This part holds every shaft of a shaking-conveyor drive. Datum: floor face, mid-plane (x across, belt side negative) and crank axis (y, rear positive).

- Crankshaft: y 0, height 208. Input shaft: y 12, height 82. Both are 35 mm, each in two press-in liners 95 across and 35 long, ending at x ±92, pushed inward.
- Crank assembly: enters complete. Two 150 mm rings orbit 13 mm within x ±37; 34 mm high arms leave to front (x 2 to 36, falling 4–20°) and rear.
- Upper idler axle: 25 mm, y -128, height 191, from x -106 to -75; M12 bolt from inside.
- Tensioner: spigot 32 x 20, y -110, height 71, face x -92; central M10; 4 mm stop pin 11 mm rearward.
- Belt: pulls each idler with 3,100 N at x -124.
- Belt fitting: a 6 mm rod through each idler pins it to the frame, the upper at y -86.4, height 196.5, the lower, with the tensioner slack, at y -148.7, height 72.6.
- Floor: four M10 from below, y -124 and 82, x ±60.

Dry, dusty cabinet; 300 a year.

The bearing seats, post, pad and feet lie at different depths on two walls that must stay aligned. At 300 a year, one sand casting in iron does this without joints. It is then milled, bored, tapped and painted.

Two 12 mm cheeks stand 98 mm apart, with the parting at the middle and 1° of draft. Front and rear walls and a bridge at the front join them. The core stays open above and below.

The 150 mm rings cannot pass a 95 mm seat. So a 46 mm slot above each crank seat lets the 35 mm shaft drop in. The front arm leaves through a window, the rear one over a low sill.

Each seat is bored 35 deep to a shoulder that stops the liner. The idler post is 62 mm across: 3,100 N acting 63 mm from the cheek gives about 9 MPa. Its bore is 36 deep, 5 more than the axle reaches, so the bolt can draw the axle tight. The socket is 22 deep for the 20 mm spigot, so the tensioner seats on its face.

CAD program (build123d, mm):

```python
"""Frame. Here x is the brief's y, y is the height above the floor face and z is the brief's x."""

from math import copysign, cos, radians, sin
from build123d import *

CRANK, INPUT, IDLER = (0, 208), (12, 82), (-128, 191)
TENSION_BOLT, TENSION_OFFSET = (-110, 71), 5  # the belt's pull tends to tighten the bolt
SLACK_STOP = 410
INNER, CHEEK, FACE, POST_END = 49, 61, 92, 106
FRONT, REAR, BOTTOM, WALL = -164, 93, 11, 13
OUTLINE = [(FRONT, BOTTOM, 28), (REAR, BOTTOM, 20), (REAR, 287, 79), (FRONT, 246, 34)]
BRIDGE_END, REAR_SILL, SILL_R = -105, 159, 6
ROOM = [(FRONT + WALL, -20, 8), (REAR - WALL, -20, 8), (REAR - WALL, REAR_SILL, SILL_R), (125, REAR_SILL - 20, 8),
        (125, 305, 90), (BRIDGE_END, 305, 8), (BRIDGE_END, 243, 4), (FRONT + WALL, 235, 21)]
SILL, LINTEL, WINDOW_SIDES, WINDOW_R = 113, 228, (-20, 48), 10
DRAFT, POCKET_DRAFT, EDGE_R, ROOT_R, RIM_R, STOCK = 1, 1.5, 5, 6, 8, 3
BOSS_R, WAIST_R, POST_R, PAD_R = 66, 30, 31, 48
CORED_D, SLOT_W, BEVEL_FROM, BEVEL = 86, 46, 255, 30
SEAT_D, SEAT_L, ACCESS_D, ACCESS_SINK = 95, 35, 36, 2
LIFT_HOLE, LIFT_D = (-67, 246), 10
FEET, FOOT_SIDE, FOOT_R = [(-124, 36), (82, 30)], 60, 14  # each pair's place and height
BOLT_CLEAR = 13.5
M10 = 10
M10_CORE = 8.5
FOOT_THREAD = 16
FOOT_DRILL = 21
AXLE_BORE_L = 36
SPOT_D = 28
SPOT_L = 2
CHAMFER, LEAD_IN = 1, 0.5
TIMING_R = 42
RIG_ANGLES, RIG_D, RIG_L = (7.5, 183), 6.5, 8
SMALL = (25, 47, 12, 32)
SPIGOT_D = 32
SOCKET_L = 22
STOP_PIN = 4
STOP_PIN_IN = 8
STOP_R = 11


def polar(r, angle, about=(0, 0)):
    return (about[0] + r * cos(radians(angle)), about[1] + r * sin(radians(angle)))


RIG_HOLES = [(*polar(TIMING_R, RIG_ANGLES[0], IDLER), -CHEEK),
             (*polar(TIMING_R, RIG_ANGLES[1], polar(TENSION_OFFSET, SLACK_STOP, TENSION_BOLT)), -FACE)]
STOP_PIN_AT = polar(STOP_R, 0, TENSION_BOLT)


def rounded(corners):
    """A polygon of (x, y, corner radius)."""
    with BuildSketch() as sketch:
        Polygon(*[c[:2] for c in corners], align=None)
        for x, y, r in corners:
            fillet(sketch.vertices().sort_by_distance((x, y, 0))[0], r)
    return sketch.sketch


def turned(*profile):
    """A solid of revolution from (diameter, z)."""
    with BuildPart() as part:
        with BuildSketch(Plane.XZ):
            Polygon(*[(d / 2, z) for d, z in profile], align=None)
        revolve(axis=Axis.Z)
    return part.part


def tube(outside, bore, length, start=0):
    return turned((bore, start), (outside, start), (outside, start + length), (bore, start + length))


def bored(d, start, stop, lead_in=LEAD_IN):
    """The room of a bore whose mouth, at start, is chamfered."""
    return turned((0, start), (d + 2 * lead_in, start), (d, start + copysign(lead_in, stop - start)), (d, stop), (0, stop))


def tapped(d, core, thread, drilled):
    """The room of a blind tapped hole, from z = 0 upward."""
    return turned((0, 0), (d, 0), (d, thread), (core, thread), (core, drilled), (0, drilled + 0.18 * core))


def boss_outline(side):
    """The figure of eight round both shafts; on the belt side also the tensioner's pad."""
    with BuildSketch() as sketch:
        with Locations(CRANK, INPUT):
            Circle(BOSS_R)
        fillet(sketch.vertices().filter_by_position(Axis.Y, INPUT[1] + 1, CRANK[1] - 1), WAIST_R)
        if side < 0:
            x, y = TENSION_BOLT[0] + BOSS_R, TENSION_BOLT[1] + PAD_R
            add(rounded([(FRONT + 3, BOTTOM + 3, 26), (x, BOTTOM + 3, PAD_R), (x, y, PAD_R), (FRONT + 3, y, PAD_R)]))
            on_boss = [v for v in sketch.vertices() if abs(v.distance_to(INPUT) - BOSS_R) < 0.01]
            fillet([v for v in on_boss if v.X < x and v.Y < y], 2 * EDGE_R)
    return sketch.sketch


def boss(outline, side, end, stock):
    with BuildPart() as part:
        extrude(Pos(0, 0, side * INNER) * outline, side * (end + STOCK - INNER), taper=DRAFT)
        fillet(part.edges().group_by(Axis((0, 0, 0), (0, 0, side)))[-1], RIM_R)
        if not stock:
            split(bisect_by=Plane((0, 0, side * end), z_dir=(0, 0, -side)))
    return part.part


def bosses(side, stock):
    """What stands out from one cheek, and the blend at its root."""
    with BuildSketch() as post, Locations(IDLER):
        Circle(POST_R)
    with BuildPart() as part:
        add(boss(boss_outline(side), side, FACE, stock))
        if side < 0:
            add(boss(post.sketch, side, POST_END, stock))
    with BuildPart() as blend:
        add(part.part)
        with Locations((*CRANK, side * (CHEEK - 2))):
            Box(600, 600, 4)
        level = blend.edges().filter_by_position(Axis.Z, side * CHEEK - 0.01, side * CHEEK + 0.01)
        fillet([e for e in level if e.length < 599], ROOT_R)
        with BuildSketch(Plane.XY.offset(side * (CHEEK - EDGE_R - 2))):
            add(rounded(OUTLINE))
        extrude(amount=side * (EDGE_R + ROOT_R + 3), taper=45, mode=Mode.INTERSECT)
    return [part.part, blend.part]


def foot(height):
    with BuildPart() as part:
        with BuildSketch(Plane.ZX) as plan:
            Polygon((INNER, -FOOT_R - 1), (FOOT_SIDE + FOOT_R, -FOOT_R), (FOOT_SIDE + FOOT_R, FOOT_R),
                    (INNER, FOOT_R + 1), align=None)
            fillet(plan.vertices().group_by(Axis.X)[-1], FOOT_R - 1)
        extrude(amount=height)
        fillet(part.edges().group_by(Axis.Y)[-1].sort_by(Axis.Z)[1:], ROOT_R)
    return part.part


def frame_outside(stock=0):
    """The frame as its pattern forms it, with stock on the faces to be milled."""
    with BuildPart() as part:
        with BuildSketch():
            add(rounded(OUTLINE))
        extrude(amount=CHEEK, taper=DRAFT)
        fillet(part.edges().group_by(Axis.Z)[-1], EDGE_R)
        mirror(about=Plane.XY)
        for side in (1, -1):
            for piece in bosses(side, stock):
                add(piece)
            for x, height in FEET:
                add(Pos(x, -stock) * Rot(0, 90 - 90 * side, 0) * foot(height + stock))
            with BuildSketch(Plane.XY.offset(side * (INNER - 1))):  # the crankshaft drops in through the slot
                with Locations(CRANK, INPUT):
                    Circle(CORED_D / 2)
                with Locations(CRANK):
                    Rectangle(SLOT_W, 2 * BOSS_R, align=(Align.CENTER, Align.MIN))
            extrude(amount=side * CHEEK, taper=-POCKET_DRAFT, mode=Mode.SUBTRACT)
        split(bisect_by=Plane((0, BEVEL_FROM, FACE), z_dir=(0, *polar(1, BEVEL))), keep=Keep.BOTTOM)
    return part.part


def frame_core():
    """The room between the cheeks, open below, behind, above and through the front window."""
    with BuildPart() as window:
        for side in WINDOW_SIDES:
            with BuildSketch(), Locations((FRONT, (SILL + LINTEL) / 2)):
                Rectangle(4 * WALL, LINTEL - SILL)
            extrude(amount=side, taper=DRAFT)
        along = window.edges().filter_by(Axis.X).group_by(Axis.Z)
        fillet(along[0] + along[-1], WINDOW_R)
    with BuildPart() as part:
        with BuildSketch():
            add(rounded(ROOM))
        extrude(amount=INNER, taper=DRAFT)
        fillet(part.edges().group_by(Axis.Z)[-1], ROOT_R)
        mirror(about=Plane.XY)
        add(window.part)
    return part.part


with BuildPart() as part:
    add(frame_outside())
    add(frame_core(), mode=Mode.SUBTRACT)
    with Locations(CRANK, INPUT):
        for side in (1, -1):
            add(bored(SEAT_D, side * FACE, side * (FACE - SEAT_L)), mode=Mode.SUBTRACT)
    with Locations(IDLER):
        for room in (bored(ACCESS_D, CHEEK, 0, ACCESS_SINK), bored(SMALL[0], -POST_END, AXLE_BORE_L - POST_END),
                     tube(BOLT_CLEAR, 0, -POST_END), tube(SPOT_D, 0, WALL, -INNER - SPOT_L)):
            add(room, mode=Mode.SUBTRACT)
    with Locations(LIFT_HOLE):
        add(tube(LIFT_D, 0, -FACE), mode=Mode.SUBTRACT)
    with Locations(TENSION_BOLT):
        add(bored(SPIGOT_D, -FACE, SOCKET_L - FACE, CHAMFER), mode=Mode.SUBTRACT)
        add(tube(M10, 0, -FACE), mode=Mode.SUBTRACT)
    with Locations(STOP_PIN_AT):
        add(tube(STOP_PIN, 0, STOP_PIN_IN, SOCKET_L - FACE), mode=Mode.SUBTRACT)
    with Locations(*RIG_HOLES):
        add(tube(RIG_D, 0, RIG_L), mode=Mode.SUBTRACT)
    with Locations(*[Location((x, 0, z), (-90, 0, 0)) for x, _ in FEET for z in (FOOT_SIDE, -FOOT_SIDE)]):
        add(tapped(M10, M10_CORE, FOOT_THREAD, FOOT_DRILL), mode=Mode.SUBTRACT)

result = part.part
```
